- Job: the turning body at the foot of a robot arm. It holds an upright drive and carries the next joint on its side.
- Datum: lower face z = 0, drive axis upright.
- The drive enters from below: 139.96 mm across up to a stop at z = 56, then 112 mm up to z = 104. Twelve M5 × 60 screws on a 129 mm circle reach z = 65.5; a 3 mm dowel stands on the same circle, opposite the side joint.
- A seal, 146 mm across and 2.5 mm deep, sits in the lower mouth.
- A 90 mm circuit board lies at z = 142, plugged in from above under a cover with three M3 screws on a 134 mm circle.
- Side joint: level axis at z = 80, face 95.5 mm out. It takes a 131.97 mm spigot, 17.5 mm long, with twelve radial M5 screws under a rubber ring. Cables pass through.
- Peak torque 430 N m. 300 a year, no budget for dies.

Two crossing barrels with a hollow inside are a casting's shape; from billet most of the metal would become chips. At this volume, without dies, I choose sand casting in A356 and machine the fits. The mould parts through both axes, so the round outsides leave the sand freely.

The barrel is 150 mm across with a 5 mm wall. Stress doesn't ask for that much: the side joint's torque bends the barrel with 430,000 / (π × 72.5² × 5), about 5 MPa before the cable window, and the drive's own torque twists it with half of that. An inner ring, 18 mm thick and 116 mm in bore, is the drive's stop and holds its threads. A 44 mm wide window leads the cables to the side port.

The port is 148 mm across, so its crown reaches z = 154. A level top edge low enough to uncover the board would cut into it. I tilt the edge by 18°: it passes above the port, and on the far side drops to about z = 114, where fingers can reach the board. Three ribs inside take the cover's screws.

The part in build123d (millimetres):

```python
"""Base housing."""

import math
from types import SimpleNamespace as Sizes
from build123d import *

PIN_PRESS = 0.02  # off the reamed hole of a dowel pin
LEAD_IN = 0.5
PITCH = {2.5: 0.45, 3: 0.5, 4: 0.7, 5: 0.8, 6: 1, 8: 1.25, 10: 1.5, 12: 1.75, 16: 1.5}
TAP_DRILL = {2.5: 2.05, 3: 2.5, 4: 3.3, 5: 4.2, 6: 5, 8: 6.8, 10: 8.5, 12: 10.2, 16: 14.5}
CLEAR = {2.5: 2.9, 3: 3.4, 4: 4.5, 5: 5.5, 6: 6.6, 8: 9, 10: 11, 12: 13.5}
SUNK_HEAD = 2.24  # ISO 10642: head over thread diameter
SUNK_BELOW = 0.1  # a countersunk head under the floor of its groove
PORT_32 = Sizes(d=148, bore=132, play=0.03, depth=17.5, land=2, groove=146, width=13.5, ring=151, screw=5, length=16, count=12)
PORT_25 = Sizes(d=120, bore=106, play=0.02, depth=15, land=1.75, groove=118, width=11.5, ring=122, screw=4, length=12, count=12)
PORT_17 = Sizes(d=78, bore=68, play=0.02, depth=11.5, land=1.25, groove=76, width=9, ring=80, screw=3, length=10, count=8)
PORT_LEDGE = 2.5  # the seat that the flange stops on
PORT_KEY = 5  # one screw of each port stands so many degrees out of step, so that a link goes on one way only
LARGE = Sizes(name="Large", shaft=25, shaft_bore=20, tube=18, tube_end=17, tube_bore=15, tube_seal=24, bearing=37, race=28.8, seal=32, lip=30, hub=44, waves=5,
              brake=66, brake_len=20, ear=3, pillar=25, pillar_af=5.5, pillar_circle=79, pillar_screw=3, pillar_angles=(45, 135, 225, 315),
              spacer=8, board_screw=16, track=50, inner_track=31, reader=58, board=90, board_hole=22, lead_hole=7, lead_r=37, lead=2.2, lead_pitch=11, lead_turn=53)
SMALL = Sizes(name="Small", shaft=20, shaft_bore=16, tube=15, tube_end=14, tube_bore=12, tube_seal=21, bearing=32, race=23.8, seal=26, lip=24.8, hub=37, waves=4,
              brake=42, brake_len=12, ear=2, pillar=18, pillar_af=4.5, pillar_circle=51.5, pillar_screw=2.5, pillar_angles=(60, 180, 300),
              spacer=5, board_screw=12, track=37, inner_track=24, reader=40, board=59, board_hole=15, lead_hole=4.2, lead_r=23, lead=1.1, lead_pitch=3, lead_turn=33.5)
BEARING_WIDTH = 7  # 6805 and 6804
SEAL_WIDTH = 4
LIP_WIDTH = 1
PRELOAD_GAP = 0.8  # for the wave spring
TUBE_BUSH = Sizes(wall=1, rim=2, flange=1.5, play=0.05)  # in the encoder reader; the tube turns in it at the joint's speed
OUTPUT_SEAL = Sizes(depth=2.5, squeeze=0.2)
CODE_RING = Sizes(height=5.5, hub=2.5, floor=3, inner=2, gap=1.5, sensor=0.6)  # gap: from the rings to the reader's board
BOARD_T = 1.6
TUBE_SEAT = 1  # of the cable tube above the flange of the plastic bush at its mouth
DOWEL = Sizes(d=3, length=8, depth=5.5)  # clocks the cartridge in its housing
LARGE.lines = dict(minus=Sizes(cores=1, core=3, grip=(3, 260), row=-5, lane=-15), air=Sizes(cores=1, core=4, grip=(3, 350), row=-1.5, lane=-10),
                   plus=Sizes(cores=1, core=3, grip=(3, 80), row=2, lane=-3), bus=Sizes(cores=5, core=1, grip=(3, 170), row=5, lane=4))
SMALL.lines = dict(air=Sizes(cores=1, core=4, grip=(2.5, 0), row=-3.3, lane=0), power=Sizes(cores=4, core=1.5, grip=(2.5, 245), row=0.5, lane=-9),
                   bus=Sizes(cores=5, core=1, grip=(2.5, 135), row=3.8, lane=9))
LARGE.loop, SMALL.loop = Sizes(x=14, y=18, back=4, width=13), Sizes(x=9.2, y=12.5, back=7.5, width=10.5)
TERMINAL = Sizes(r=32, motor_r=35.5, side=7, height=8, plus=3, minus=-24)
MOTOR_ANGLE = 90
LARGE.inner = dict(air=(TERMINAL.r, LARGE.lines["air"].lane, 13), power=(20, 270, 3), bus=(20, 212, 3))
LARGE.outer = dict(air=LARGE.inner["air"], bus=(36, 30, 3), brake=(42, 245, 3), encoder=(42, 160, 2), motor=(TERMINAL.motor_r + TERMINAL.side / 2, MOTOR_ANGLE, TERMINAL.height))
for pole, angle in (("plus", TERMINAL.plus), ("minus", TERMINAL.minus)):
    LARGE.inner[pole], LARGE.outer[pole] = ((TERMINAL.r + way * TERMINAL.side / 2, angle, TERMINAL.height) for way in (-1, 1))
SMALL.inner = dict(air=(18, 0, 10), power=(13, 270, 3), bus=(13, 212, 3))
SMALL.outer = dict(air=SMALL.inner["air"], power=(27, -25, 3), bus=(27, 25, 3), brake=(27, 238, 3), encoder=(27, 146, 2), motor=(28, MOTOR_ANGLE, 1.5))
J32 = Sizes(size=32, ratio=120, barrel=150, wall=5, port_z=80, seam=138, top=167, edge=10, blend=5, port=PORT_32, rear=LARGE,
            screw=5, count=12, bore=140, circle=129, race=113, hub=108, hub_circle=96, pilot=40, cup=82, centring=90, seal=146, waist=116, carrier=112,
            hub_t=5.5, bearing_t=20, spline_t=20, plate_t=5.5, flange_t=5, gear_screw=60, seat_t=18, web=6, hub_screw=25,
            stator=104, air_gap=66, stator_z=59, stator_len=32, carrier_end=104, window=44, cap_wall=2.5, cap_screw=3, cap_circle=134)
J25 = Sizes(size=25, ratio=100, barrel=122, wall=4.5, port_z=75, seam=123, top=151, edge=9, blend=5, port=PORT_25, rear=LARGE,
            screw=4, count=12, bore=113, circle=104, race=90, hub=86, hub_circle=76, pilot=36, cup=64, centring=72, seal=118, waist=94, carrier=89,
            hub_t=4.5, bearing_t=17, spline_t=16, plate_t=4.5, flange_t=4.5, gear_screw=50, seat_t=16, web=5, hub_screw=20,
            stator=82, air_gap=52, stator_z=50, stator_len=27, carrier_end=89, window=36, cap_wall=2.5, cap_screw=3, cap_circle=107)
J17 = Sizes(size=17, ratio=100, barrel=80, wall=4, port_z=46, seam=77, top=109, edge=6, blend=4, port=PORT_17, rear=SMALL,
            screw=3, count=8, bore=73, circle=66.5, race=58.5, hub=58, hub_circle=51.5, pilot=26, cup=43.5, centring=52, seal=77, waist=60, carrier=58,
            hub_t=3.5, bearing_t=12, spline_t=11, plate_t=3.5, flange_t=3, gear_screw=35, seat_t=11.5, web=4, hub_screw=16,
            stator=52, air_gap=33.5, stator_z=36.5, stator_len=20, carrier_end=67, window=18, cap_wall=2, cap_screw=2.5, cap_circle=69)
J20 = Sizes(**vars(J17) | dict(size=20, count=12, bore=88, circle=81, race=71, hub=70, hub_circle=62, pilot=30, cup=52, centring=60, seal=93,
                               bearing_t=17, gear_screw=40, stator_z=41.5, carrier_end=72))
for j in (J32, J25, J20, J17):
    j.motor = J17 if j is J20 else j
    j.spline_z = j.hub_t + j.bearing_t
    j.plate_z = j.spline_z + j.spline_t
    j.carrier_z = j.plate_z + j.plate_t
    j.seat_z = j.carrier_z + j.flange_t
    j.seat_thread = j.gear_screw + j.hub_t - j.seat_z + 2 * PITCH[j.screw]
    j.front_bearing_z = j.plate_z + SEAL_WIDTH + LIP_WIDTH
    j.rear_bearing_z = j.carrier_end - LIP_WIDTH - PRELOAD_GAP - BEARING_WIDTH
    j.generator_z = j.spline_z + 1
    j.reader_z = j.carrier_end + j.rear.ear + j.rear.pillar
    j.ring_z = j.reader_z - CODE_RING.gap - CODE_RING.height
    j.inner_ring_z = j.reader_z - CODE_RING.gap - CODE_RING.inner
    j.board_z = j.reader_z + BOARD_T + j.rear.spacer
    j.tube_z, j.tube_top = TUBE_SEAT - j.web, j.reader_z + BOARD_T + TUBE_BUSH.flange
    j.dowel_angle = 180
    j.loom = LARGE if j is J32 else SMALL  # the lines that pass through it
    j.beside = j.barrel / 2 - j.wall - 2.5  # where they run down beside the motor
BASE_HOUSING = Sizes(j=J32, port=PORT_32, reach=95.5)  # reach: from the joint's axis to the port's face
SEAM_TILT = 18
CAP_ANGLES = (60, 180, 300)
CAP_FLOOR = 6  # under a cap screw's head
CAP_SCREW_LENGTH = 12
CAP_SOCKET = {2.5: 6, 3: 8}  # the spot face that a cap's boss stands in
POCKET_FLOOR = 6  # the least width of a port's floor beside the barrel
UP = (Align.CENTER, Align.CENTER, Align.MIN)
DOWN = (Align.CENTER, Align.CENTER, Align.MAX)
FLIP = Rot(180, 0, 0)


def tan(degrees):
    return math.tan(math.radians(degrees))


def polar(radius, degrees, z=0):
    return Vector(radius * math.cos(math.radians(degrees)), radius * math.sin(math.radians(degrees)), z)


def spread(count, first=None):
    """Even angles round a circle; they straddle the x axis unless the first is given."""
    return [(180 / count if first is None else first) + 360 * k / count for k in range(count)]


def on_circle(diameter, angles, z=0):
    return [Pos(polar(diameter / 2, a, z)) for a in angles]


def radial(diameter, angles, z=0):
    """Places on a cylinder, with their z pointing outward."""
    return [Rot(0, 0, a) * Pos(diameter / 2, 0, z) * Rot(0, 90, 0) for a in angles]


def profile(*corners):
    """The half section of a round piece from (diameter, z) corners; a third number chamfers that corner."""
    points = [Vector(c[0] / 2, c[1]) for c in corners]
    outline = []
    for k, corner in enumerate(corners):
        here, sides = points[k], (points[k - 1], points[(k + 1) % len(points)])
        outline += [here + (side - here).normalized() * corner[2] for side in sides] if len(corner) > 2 else [here]
    with BuildSketch(Plane.XZ) as section:
        with BuildLine():
            Polyline(*outline, close=True)
        make_face()
    return section.sketch


def disc(diameter, z0, z1, bore=0, mode=Mode.ADD):
    """A round slab or ring about the z axis."""
    revolve(profile((bore, z0), (diameter, z0), (diameter, z1), (bore, z1)), Axis.Z, mode=mode)


def drill(places, diameter, depth):
    with Locations(*places):
        Cylinder(diameter / 2, depth, align=DOWN, mode=Mode.SUBTRACT)


def tap(places, size, depth, through=False):
    """Threads, plain at their major diameter; a blind one is drilled two pitches deeper."""
    drill(places, size, depth)
    if not through:
        drill(places, TAP_DRILL[size], depth + 2 * PITCH[size])


def countersink(places, size, depth):
    mouth, hole = SUNK_HEAD * size + 2 * SUNK_BELOW, CLEAR[size]
    with BuildPart() as cutter:
        revolve(profile((0, -depth), (hole, -depth), (hole, (hole - mouth) / 2), (mouth + 0.06, 0.03), (0, 0.03)), Axis.Z)
    with Locations(*places):
        add(cutter.part, mode=Mode.SUBTRACT)


def port_angles(p):
    first, *others = spread(p.count)
    return [first + PORT_KEY, *others]


def cut_port(p, at=Location()):
    """Bore, ring groove and countersunk holes of a port whose face lies at z = 0 of at."""
    bore = profile((0, -p.depth), (p.bore, -p.depth), (p.bore, -LEAD_IN), (p.bore + 2 * LEAD_IN, 0), (0, 0))
    groove = profile((p.groove, -p.land), (p.d + 2, -p.land), (p.d + 2, -p.land - p.width), (p.groove, -p.land - p.width))
    axis = Axis(at.position, Plane(at).z_dir)
    revolve(bore.moved(at), axis, mode=Mode.SUBTRACT)
    revolve(groove.moved(at), axis, mode=Mode.SUBTRACT)
    countersink([at * place for place in radial(p.groove, port_angles(p), -p.depth / 2)], p.screw, (p.groove - p.bore) / 2 + 1)


def gear_holes(j, z):
    return on_circle(j.circle, spread(j.count), z)


def dowel_hole(j, z):
    return on_circle(j.circle, [j.dowel_angle], z)


def port_of(h):
    """The face of a housing's port, with z pointing out of it."""
    return Pos(h.reach, 0, h.j.port_z) * Rot(0, 90, 0)


def seam_of(j, lift=0):
    return Plane(Pos(0, 0, j.seam) * Rot(0, -SEAM_TILT, 0)).offset(lift)


def socket_z(j, angle):
    """The floor of the spot face for a cap screw, just under the seam."""
    return round(j.seam + (polar(j.cap_circle / 2, angle).X - CAP_SOCKET[j.cap_screw] / 2) * tan(SEAM_TILT) - 1)


def cap_sockets(j, lift=0):
    return [Pos(polar(j.cap_circle / 2, a, socket_z(j, a) + lift)) for a in CAP_ANGLES]


def cap_thread(j):
    return CAP_SCREW_LENGTH - CAP_FLOOR + 2 * PITCH[j.cap_screw]


def housing_outside(h, stock=0):
    """Barrel and port, blended; stock lengthens the three ends."""
    j = h.j
    with BuildPart() as outside:
        with Locations(Rot(0, 0, 180) * Pos(0, 0, -stock - 10)):
            Cylinder(j.barrel / 2, j.top + stock + 30, align=UP)
        with Locations(port_of(h) * Pos(0, 0, stock)):
            Cylinder(h.port.d / 2, h.reach + stock, align=DOWN)
        fillet(outside.edges(Select.NEW), j.blend)
        split(bisect_by=Plane.XY.offset(-stock))
        split(bisect_by=seam_of(j, stock), keep=Keep.BOTTOM)
    return outside.part


def housing_room(h, stock=0, past=0):
    """The hollow: gear bore, waist, motor room with three ribs, and the port's pocket with its cable window."""
    j, pocket = h.j, h.port.bore - 2 * PORT_LEDGE
    inside, waist_end, top = j.barrel - 2 * j.wall, j.seat_z + j.seat_t, j.seam + j.barrel / 2 * tan(SEAM_TILT) + past
    rib = CAP_SOCKET[j.cap_screw] + 1.5
    floor = math.sqrt((j.barrel / 2) ** 2 - (pocket / 2 - POCKET_FLOOR) ** 2)
    with BuildPart() as room:
        with Locations(port_of(h) * Pos(0, 0, past)):
            Cylinder(pocket / 2, h.reach + past - floor, align=DOWN)
        disc(j.barrel, 0, top, mode=Mode.SUBTRACT)
        revolve(profile((0, -past), (j.bore - 2 * stock, -past), (j.bore - 2 * stock, j.seat_z - stock), (j.waist - 2 * stock, j.seat_z - stock),
                        (j.waist - 2 * stock, waist_end), (inside, waist_end, 3), (inside, top), (0, top)), Axis.Z)
        with BuildSketch(Plane.XY.offset(waist_end)) as ribs:
            for a in CAP_ANGLES:
                SlotCenterPoint(polar(j.cap_circle / 2 + 0.5, a), polar(j.cap_circle / 2, a), rib)
        extrude(ribs.sketch, top - waist_end, mode=Mode.SUBTRACT)
        window = (min(waist_end + 3.5, j.port_z - 5), j.port_z + 0.42 * pocket)
        with BuildSketch(Plane.YZ.offset(j.waist / 2 - 5)) as opening:
            with Locations((0, sum(window) / 2)):
                RectangleRounded(j.window, window[1] - window[0], 5)
        extrude(opening.sketch, (j.barrel - j.waist) / 2 + 6)
    return room.part


def cut_cartridge_seat(j):
    """The rebate for the output seal, the lead-in of the gear bore, and the threads and dowel hole in its shoulder."""
    floor = OUTPUT_SEAL.depth
    revolve(profile((0, 0), (j.seal, 0), (j.seal, floor), (j.bore + 2 * LEAD_IN, floor), (j.bore, floor + LEAD_IN), (0, floor + LEAD_IN)), Axis.Z, mode=Mode.SUBTRACT)
    tap([place * FLIP for place in gear_holes(j, j.seat_z)], j.screw, j.seat_thread)
    drill([place * FLIP for place in dowel_hole(j, j.seat_z)], DOWEL.d - PIN_PRESS, DOWEL.depth + 0.3)


h = BASE_HOUSING

j = h.j
with BuildPart() as part:
    add(housing_outside(h))
    add(housing_room(h), mode=Mode.SUBTRACT)
    cut_port(h.port, port_of(h))
    cut_cartridge_seat(j)
    drill(cap_sockets(j, 10), CAP_SOCKET[j.cap_screw], 10)
    tap(cap_sockets(j), j.cap_screw, cap_thread(j))

result = part.part
```
